- Upright of a small robot's frame, 120 a year. Datum: the post's foot.
- Below: a 4 mm base plate, held by one M5 screw from underneath, on the post's axis.
- Above: a rail whose underside is 306.4 mm up, held by one M5 screw coming down on the same axis.
- Outside: sheet-metal skin lies flat on the post and is fixed with M4 at several heights, some set at assembly.
- Inside: a shelf's flange, with an M4 nut 182 mm up. Its screw must come from outside, under the skin.
- At the tightest place, a skin panel and a motor mount leave 22.5 mm for the post.
- Worst load: the 260 N robot lifted by its top frame, hanging on two posts.

Skin panels need threads at several heights, and a slot gives them anywhere. I saw the post from 20 mm slot-6 profile in 6063-T6, 306.4 mm long. It leaves 2.5 mm spare in the tightest place.

The profile's core is tapped M5, 15 mm deep, at both ends, so base and rail each need one screw and no bracket. Lifting puts 130 N on a post, or 130 / 14.2 = 9 MPa in the screw.

The shelf's screw crosses the post 182 mm up, in a 5 mm hole. A 9 mm counterbore goes down to the slot's floor, 6 mm deep. The head seats on solid metal there and stays under the skin.

The part in build123d (millimetres):

```python
"""Post. y points outward; a sunk screw goes through it into the shelf."""

from build123d import *

PITCH = {2.5: 0.45, 3: 0.5, 4: 0.7, 5: 0.8, 12: 1.0, 22: 1.0}
CLEAR = {2.5: 2.9, 3: 3.4, 4: 4.5, 5: 5.5, 12: 12.3, 22: 22.3}
COUNTERBORE = {4: 8, 5: 9}
DECK_Z = 358
LID_T = 2
BASE_Z = 24
BASE_T = 4
LID_SPACER = (4.3, 12, 1.6)
GASKET_GAP = LID_SPACER[2]
FLOOR_Z = BASE_Z + BASE_T
RIM_Z = DECK_Z - LID_T - GASKET_GAP
PROFILE, SLOT_W, SLOT_LIP, SLOT_ROOM, SLOT_DEPTH, PROFILE_THREAD = 20, 6, 1.8, 11, 6, 15  # 20 x 20 slot 6 profile
RAIL_Z = RIM_Z - PROFILE / 2
POST_L = RAIL_Z - PROFILE / 2 - FLOOR_Z
SHELF_SCREW_Z = 210
X = Vector(1, 0, 0)
Y = Vector(0, 1, 0)


def facing(point, way):
    """A place at point whose z axis points along way."""
    return Location(Plane(point, x_dir=Y if abs(way.X) > 0.9 else X, z_dir=way))


def profile_outline():
    """Corners of the slot profile's section."""
    half, lip, floor = PROFILE / 2, PROFILE / 2 - SLOT_LIP, PROFILE / 2 - SLOT_DEPTH
    wall = [(half, SLOT_W / 2), (lip, SLOT_W / 2), (lip, SLOT_ROOM / 2), (lip - 1.6, SLOT_ROOM / 2), (floor, floor - 1.1)]
    side = [(half, 0.5 - half), *((x, -y) for x, y in wall), *wall[::-1], (half, half - 0.5)]
    return [tuple(round(v, 3) for v in tuple(Vector(p).rotate(Axis.Z, 90 * k))[:2]) for k in range(4) for p in side]


def slot_profile(length, tapped_ends):
    """Along z from 0."""
    with BuildPart() as bar:
        with BuildSketch():
            Polygon(*profile_outline(), align=None)
            Circle((5 - PITCH[5]) / 2, mode=Mode.SUBTRACT)
        extrude(amount=length)
        if tapped_ends:
            with Locations((0, 0, 0), (0, 0, length)):
                Hole(2.5, PROFILE_THREAD)
    return bar.part


with BuildPart() as post:
    add(slot_profile(POST_L, True))
    with Locations(facing((0, PROFILE / 2, SHELF_SCREW_Z - FLOOR_Z), Y)):
        CounterBoreHole(CLEAR[4] / 2 + 0.25, COUNTERBORE[5] / 2, SLOT_DEPTH, PROFILE)

result = post.part
```
